Between two KF10 flanges this ring lines up the faces, holds the O-ring and stops the clamp from crushing it. Each flange is 30 mm across and has a recess 12.2 mm wide and 2.5 mm deep with a 0.3 mm broken edge. The clamp draws the sealing faces to 3.9 mm apart and may press them together with about 1,750 N. The O-ring is 15 mm inside with a 5 mm cord, and wants 20 to 28% squeeze. At least 8 mm must stay open for gas at vacuum, up to 150 °C. One goes into each of 2,000 fittings a year.

A metal stop makes the squeeze independent of the hand on the clamp. The web is 3.9 mm thick, so a 5 mm cord is squeezed by 22%.

The web reaches out to 16 mm. It bears on each flange from the recess's broken edge at 12.8 mm, an area of 72 mm², and 1,750 N gives 24 MPa there. Its rim is hollowed to the cord's own radius with a seat 15.2 mm across. The O-ring is stretched by about 1% and sits 0.4 mm deep, so ring and seal are handled as one.

Lips 12 mm across and 2 mm high enter both recesses with 0.1 mm of play all round and 0.5 mm to spare in depth. The bore is 10 mm, which leaves the lips 1 mm thick. The ring is turned from 304L bar, since it stands in the vacuum.

CAD program (OpenSCAD, mm):

```openscad
// Centring ring.

$fn = 96;

edge_break = 0.3;
ring_lip_d = 12;
ring_lip = 2;
ring_bore = 10;
web_d = 16;
web = 3.9;
cord = 5;
seat_d = 15.2;

module lip_profile() {
    r = ring_lip_d / 2;
    h = web / 2 + ring_lip;
    polygon([
        [ring_bore / 2, -h],
        [r - edge_break, -h],
        [r, -h + edge_break],
        [r, h - edge_break],
        [r - edge_break, h],
        [ring_bore / 2, h]
    ]);
}

module web_profile() {
    translate([ring_bore / 2, -web / 2])
        square([(web_d - ring_bore) / 2, web]);
}

module ring() {
    rotate_extrude()
        difference() {
            union() {
                lip_profile();
                web_profile();
            }
            translate([(seat_d + cord) / 2, 0])
                circle(d = cord);
        }
}

ring();
```
